Job: spread a drone battery's current to four arms. One bar carries plus and one minus, 40,000 a year together; a single part for both is preferred.

Positions along the bar, from its middle:
- battery strap, 24 mm wide, with M5 screws 12 mm apart, centred at −26 on the plus bar and +26 on the minus bar
- arm cable lugs, M5, at ±92 and ±138
- a small lug for the electronics, M5, at −45 on plus and +45 on minus
- mounting posts of the plastic tray, for 3.5 mm screws, at ±115

The bars run one above the other, 34 mm apart, with an insulating rib 2.4 mm thick midway. On the rib's line the tray also has plastic screw wells, 12.6 mm across, at ±22 and ±90, and plastic posts, 10 mm across, at ±8 and ±76. The tray is 326 mm wide. Nothing behind the bar can hold a nut. Current is 500 A lasting, half to each side, and 1,200 A for seconds. The room is closed but can be humid.

Current sets the section. Flat copper of 20 × 6 mm has 120 mm², and 90 mm² beside an M5 hole. With 250 A going each way that is 2.8 A/mm², and 6.7 during the 1,200 A peaks. At 250 A each half of the bar loses only about 1 W, so it needs no fan. At 20 mm wide it also leaves 5.8 mm to the insulating rib, but only 2 mm to the posts and 0.7 mm to the screw wells, so the bar can't be made wider.

With no room for nuts, the 6 mm thickness carries the M5 threads itself. There are ten, at ±20, ±32, ±45, ±92 and ±138, and two plain 4 mm holes at ±115. Strap and small lug change sides between plus and minus, so drilling every hole on both sides makes one bar serve as either.

The bar is sawn to 292 mm from stock, drilled and tapped; it needs no forming tool. A 6 µm tin coat keeps the contact faces from oxidising in humid air.

The part in CadQuery (millimetres):

```python
"""Busbar."""

import cadquery as cq

BUS_HALF = 146
BUS_WIDE = 20
BUS_THICK = 6
STRAP_X = (-26, 26)
STRAP_TAPS, HUB_TAP, FRONT_TAP, REAR_TAP = (-6, 6), 45, 92, 138
BUS_TAPS = [s * x for s in (1, -1) for x in (*(STRAP_X[1] + u for u in STRAP_TAPS), HUB_TAP, FRONT_TAP, REAR_TAP)]
BUS_SCREWS = (-115, 115)

result = (
    cq.Workplane("XY")
    .box(2 * BUS_HALF, BUS_WIDE, BUS_THICK, centered=(True, True, False))
    .faces(">Z")
    .workplane(origin=(0, 0, BUS_THICK))
    .pushPoints([(x, 0) for x in BUS_TAPS])
    .hole(5)
    .faces(">Z")
    .workplane(origin=(0, 0, BUS_THICK))
    .pushPoints([(x, 0) for x in BUS_SCREWS])
    .hole(4)
)
```
